A toothed belt turns round an idler wheel, and this fixed axle holds the wheel on a 5 mm steel plate that slides over a flat bed. All heights are from the plate's top. The plate has a reamed 10 mm hole.

The wheel runs on two 686 bearings, 6 mm bore and 5 wide, with inner rings of 8.2 mm outside. A spacer keeps them 7 mm apart, and the lower one starts at 1 mm. The wheel's 13 mm bore begins at 0.5 mm. An M4 button screw with a 7.6 mm head must hold the inner rings down. The belt pulls sideways with 420 N at 9.5 mm, always in the same direction. Four axles go into each machine, 1,200 a year.

420 N acts 8.5 mm above the journal's root and bends it with 3,570 N mm. On a 5.99 mm journal that is about 170 MPa. The axle doesn't turn and the pull is steady, so C45 steel carries it; I turn it from bar and blacken it.

The foot is a 10.03 mm spigot, pressed into the plate. It ends 0.2 mm short of the underside, so it can't scrape the bed. A 12 mm flange seats on the plate; it is 0.5 mm high and narrower than the wheel's bore, so the wheel can't rub on it. Above it an 8.2 mm step touches only the bearing's inner ring.

The journal ends 17.6 mm above the plate, 0.4 mm below the top of the bearing stack, so that the screw's head clamps the rings and not the axle. A bearing ring of normal class may be 0.12 mm under its width, and with two such rings a journal only 0.1 mm below the stack would stand 0.14 mm proud and leave the rings loose. I hold the journal's length above the step to 0.05 mm either way, and ask the spacer's designer for the same on its 7 mm; the journal then always stays at least 0.06 mm below the rings. Its M4 thread is 7.5 mm deep, and the drill ends well above the highly stressed root.

The part in build123d (millimetres):

```python
"""Idler axle."""

from build123d import *

PITCH = {2.5: 0.45, 3: 0.5, 4: 0.7, 5: 0.8, 6: 1, 8: 1.25}
CORE = {3: 2.5, 4: 3.3, 5: 4.2, 6: 5, 8: 6.8}
PRESS_FIT = 0.03  # what a turned spigot has over its reamed seat
BEARING_BORE = 6
BEARING_RING = 8.2
SLIDER_T = 5
AXLE_SEAT, AXLE_FLANGE, AXLE_COLLAR, AXLE_L, AXLE_THREAD = 10, 12, 1, 17, 7.5
AXLE_SHORT = 0.4  # the journal ends this far below the nominal bearing stack, as each ring may be 0.12 narrow; its length is held to 0.05 either way
UP = (0, 0, 1)
BELOW = (Align.CENTER, Align.CENTER, Align.MAX)


def facing(way, points):
    return [Location(Plane(tuple(p), z_dir=way)) for p in points]


def drill(way, points, d, depth):
    """Holes whose mouths lie at the points and look along way."""
    with Locations(*facing(way, points)):
        Cylinder(d / 2, depth, align=BELOW, mode=Mode.SUBTRACT)


def tap(way, points, m, depth):
    """Blind threads; the core drill runs three pitches further."""
    drill(way, points, m, depth)
    drill(way, points, CORE[m], depth + 3 * PITCH[m])


def outline(points, mode=Mode.ADD):
    turning = sum(a[0] * b[1] - a[1] * b[0] for a, b in zip(points, [*points[1:], points[0]]))
    Polygon(*(points if turning > 0 else points[::-1]), align=None, mode=mode)


def half_section(points):
    """The (radius, height) outline of a turned piece."""
    with BuildSketch(Plane.XZ) as half:
        outline(points)
    return half.sketch


spigot, journal, top = (AXLE_SEAT + PRESS_FIT) / 2, (BEARING_BORE - 0.01) / 2, AXLE_COLLAR + AXLE_L - AXLE_SHORT
with BuildPart() as axle:
    revolve(half_section([(0, -SLIDER_T + 0.2), (spigot - 0.3, -SLIDER_T + 0.2), (spigot, -SLIDER_T + 0.8), (spigot, 0), (AXLE_FLANGE / 2, 0),
                          (AXLE_FLANGE / 2, AXLE_COLLAR / 2), (BEARING_RING / 2, AXLE_COLLAR / 2), (BEARING_RING / 2, AXLE_COLLAR),
                          (journal, AXLE_COLLAR), (journal, top - 0.3), (journal - 0.3, top), (0, top)]), Axis.Z)
    tap(UP, [(0, 0, top)], 4, AXLE_THREAD)

result = axle.part
```
